- Holds one of the two shoulder bearings of a lifting arm in a mast plate.
- Datum: the mast plate's outer face, outward positive.
- Mast plate: 5 thick, with a 58.2 hole and four M5 threads on a 72 circle.
- Bearing: 25 × 52 × 15, lying from −2 to +13. It comes in on the shaft. Its place along the axis varies by some tenths and is set by a cap with shims, never by the housing.
- Cap: enters the bore from outside to press on the outer ring, and shares the four screws.
- The moving arm's cover passes 10 inside the plate's inner face.
- Load: 3.7 kN across the axis, swinging slowly.
- Needed: 40 a year.

Because the cap alone sets the bearing's place, the housing is bored straight through at 52 with no shoulder. That also lets it slide over a bearing already on its shaft.

Most of the bearing lies outside the plate, so the strength goes there: a flange 84 across and 15 thick, which holds 13 of the bearing's 15. A 58 spigot reaches back through the plate and ends flush with its inner face, clear of the arm. It locates the housing, and its 3 wall carries only the last 2 of the ring.

The flange stands 2 past the bearing, so the cap's nose is centred in the bore before it meets the shim. Four 5.5 holes let the cap's screws run through into the mast.

In 6061 aluminium 3.7 kN over 52 × 15 is 4.7 MPa. It is turned from bar, with bore and flange in one chucking, so the seat stands square to the mast.

CAD program (build123d, mm):

```python
"""Bearing housing. Bored through for a 6205, which only the cap locates; z runs outward from the middle plane between the two mast plates, so the brief's datum, the plate's outer face, lies at z = 61."""

import math
from build123d import *

MAST_Y = 56
MAST_T = 5
HOUSING_SPIGOT = 58
HOUSING_D = 84
HOUSING_PCD = 72
HOUSING_TOP = 76


def polar(r, degrees, centre=(0, 0)):
    return (centre[0] + r * math.cos(math.radians(degrees)), centre[1] + r * math.sin(math.radians(degrees)))


def ring_of(count, r, first=0, centre=(0, 0)):
    return [polar(r, first + 360 * k / count, centre) for k in range(count)]


CLEAR = {3: 3.4, 4: 4.5, 5: 5.5, 6: 6.6, 8: 9, 10: 11, 12: 12.5}


def outline(corners, inset=0):
    """A face from corners (x, y, radius), with every edge moved in by inset."""
    points = [Vector(c[0], c[1]) for c in corners]
    hand = math.copysign(1, sum(a.cross(b).Z for a, b in zip(points, points[1:] + points[:1])))
    runs = []
    for k, corner in enumerate(corners):
        come, go = (points[k] - points[k - 1]).normalized(), (points[(k + 1) % len(points)] - points[k]).normalized()
        turn = math.atan2(come.cross(go).Z, come.dot(go))
        left = Vector(-come.Y - go.Y, come.X + go.X).normalized()
        tip = points[k] + left * (hand * inset / math.cos(turn / 2))
        radius = corner[2] - inset * hand * math.copysign(1, turn) if len(corner) > 2 and corner[2] else 0
        back = radius * math.tan(abs(turn) / 2)
        runs.append((tip - come * back, tip + left * math.copysign(radius / math.cos(turn / 2) - radius, turn), tip + go * back) if radius > 0 else (tip,))
    edges = []
    for last, run in zip(runs[-1:] + runs, runs):
        if (run[0] - last[-1]).length > 1e-6:
            edges.append(Edge.make_line(last[-1], run[0]))
        if len(run) == 3:
            edges.append(Edge.make_three_point_arc(*run))
    face = Face(Wire(edges))
    return face if face.normal_at().Z > 0 else -face


def revolved(profile):
    """A solid about z through (r, z, chamfer)."""
    points = []
    for k, p in enumerate(profile):
        here = Vector(p[0], p[1])
        near = [Vector(*profile[n % len(profile)][:2]) for n in (k - 1, k + 1)]
        points += [here + (q - here).normalized() * p[2] for q in near] if len(p) > 2 else [here]
    return Solid.revolve(Plane.XZ * outline([(p.X, p.Y) for p in points]), 360, Axis.Z)


MAST_OUT = MAST_Y + MAST_T
HOUSING_SCREWS = ring_of(4, HOUSING_PCD / 2, 45)

with BuildPart() as housing:
    add(revolved([(26, MAST_Y, 0.8), (HOUSING_SPIGOT / 2, MAST_Y, 0.5), (HOUSING_SPIGOT / 2, MAST_OUT), (HOUSING_D / 2, MAST_OUT, 0.5), (HOUSING_D / 2, HOUSING_TOP, 0.5), (26, HOUSING_TOP, 0.8)]))
    with Locations(*HOUSING_SCREWS):
        Hole(CLEAR[5] / 2)

result = housing.part
```
